Inside a cell culture incubator a bare impeller turns on the back wall. Design its cover: it guards fingers, lets air in at the front and sends it down into a duct. Staff lift it off without tools and wipe it with ethanol. It sees 95 % humidity and sterilising at 180 °C.

Take the impeller's axis on the back wall as datum. The impeller sweeps 114 across and reaches 42 out. The duct below, 300 wide and 50 deep, ends 75 under the axis. Two headed pins stand on the wall 162 to either side and 50 above: neck 5 across and 1.4 long, head 8 across. The ceiling is 95 above. A cable port's plug begins 175 to one side.

The top shelf stops against the cover 50 from the wall; its back edge covers the band from 15 to 3 below the axis. We build 2,000 a year.

The cover continues the duct upwards, so it takes the same channel section, 300 wide and 50 deep, and starts 0.5 mm above the duct. A folded lid closes the top, so the air can only go down. It is 0.8 mm stainless 304, punched, bent and electropolished, which stands heat, moisture and ethanol.

Side flanges 22 mm wide lie on the back wall and end at 172, clear of the port's plug. Each has a keyhole: a 13 mm eye passes the pin's head, and a 6 mm slot drops over the neck. Lifting the cover by 5.5 mm frees it, and there are 25 mm above it.

The inlet is 61 holes of 6.5 mm at 9 mm pitch, in a patch 83 mm across on the impeller's axis. Fingers cannot pass them, and the impeller is 7 mm behind. The shelf's edge covers one row of nine; 52 holes, or 1,700 mm², stay open.

CAD program (build123d, mm):

```python
"""Fan cover.

The origin is the middle of the cover's lower front edge: the back wall is at y = 50, the impeller's axis at z = 74.5.
FAN, DUCT_Z, FAN_COVER_Z and HANGER_Z give heights from the floor that the incubator stands on.
"""

from math import hypot
from build123d import *

THIN = 0.8
FAN = (0, 735)
DUCT_W, DUCT_D, DUCT_Z, DUCT_H, FAN_COVER_H = 300, 50, 228, 432, 144
FAN_COVER_Z = DUCT_Z + DUCT_H + 0.5
HANGER_X = 162
HANGER_Z = (640, 785)
NECK_D = 5
EYE_D = 13
EYE_DROP = 7.5
EYE_SLOT = 6
WAYS = {"+X": (1, 0, 0), "-X": (-1, 0, 0), "+Y": (0, 1, 0), "-Y": (0, -1, 0), "+Z": (0, 0, 1), "-Z": (0, 0, -1)}
ACROSS = {"+X": "+Y", "-X": "-Y", "+Y": "-X", "-Y": "+X", "+Z": "+X", "-Z": "+X"}
UNDER = (Align.CENTER, Align.CENTER, Align.MAX)
CUT = Mode.SUBTRACT


def spot(way, level, place=(0, 0)):
    """A place on a face that looks that way; level is the face's own coordinate, place the other two."""
    origin = list(place)
    origin.insert("XYZ".index(way[1]), level)
    return Location(Plane(tuple(origin), WAYS[ACROSS[way]], WAYS[way]))


def spots(way, level, places):
    return [spot(way, level, place) for place in places]


def holes(where, d, depth=3):
    with Locations(*where):
        Cylinder(d / 2, depth, align=UNDER, mode=CUT)


def bent(axis, points, t, start, end, r=None):
    """Bent sheet along an axis. The metal lies to the left of the points; r is the inside radius."""
    line = [Vector(*point) for point in points]
    normals = [(b - a).normalized().rotate(Axis.Z, 90) for a, b in zip(line, line[1:])]
    pairs = list(zip(normals[:1] + normals, normals + normals[-1:]))
    far = [point + (m + n) * (t / (1 + m.dot(n))) for point, (m, n) in zip(line, pairs)]
    with BuildPart() as sheet:
        with BuildSketch(spot({"X": "+X", "Y": "-Y", "Z": "+Z"}[axis], start)) as section:
            Polygon(*line, *far[::-1], align=None)
            for a, b, (m, n) in list(zip(line, far, pairs))[1:-1]:
                for corner, more in zip((a, b), (t, 0) if m.cross(n).Z > 0 else (0, t)):
                    fillet(section.vertices().sort_by_distance(corner)[0], (r or t) + more)
        extrude(amount=end - start, dir=WAYS["+" + axis])
    return sheet.part


def duct_channel(height, hanger):
    half, deep, edge = DUCT_W / 2, DUCT_D - THIN, HANGER_X + 10
    with BuildPart() as duct:
        add(bent("Z", [(-edge, deep), (-half, deep), (-half, 0), (half, 0), (half, deep), (edge, deep)], THIN, 0, height))
        with BuildSketch(*spots("-Y", deep, [(s * HANGER_X, hanger) for s in (-1, 1)])):  # keyholes
            with Locations(Pos(0, -EYE_DROP) * Rot(0, 0, 90)):
                Circle(EYE_D / 2)
            with Locations((0, (NECK_D / 2 - EYE_DROP) / 2)):
                SlotOverall(NECK_D / 2 + EYE_DROP, EYE_SLOT, rotation=90)
        extrude(amount=-THIN, mode=CUT)
    return duct.part


inlet = [(FAN[0] + 9 * i, FAN[1] - FAN_COVER_Z + 9 * j) for i in range(-4, 5) for j in range(-4, 5) if hypot(i, j) < 4.3]
with BuildPart() as cover:
    add(duct_channel(FAN_COVER_H - 2, HANGER_Z[1] - FAN_COVER_Z))
    add(bent("X", [(DUCT_D, FAN_COVER_H), (0, FAN_COVER_H), (0, FAN_COVER_H - 8)], THIN, 2 - DUCT_W / 2, DUCT_W / 2 - 2))
    holes(spots("-Y", 0, inlet), 6.5)

result = cover.part
```
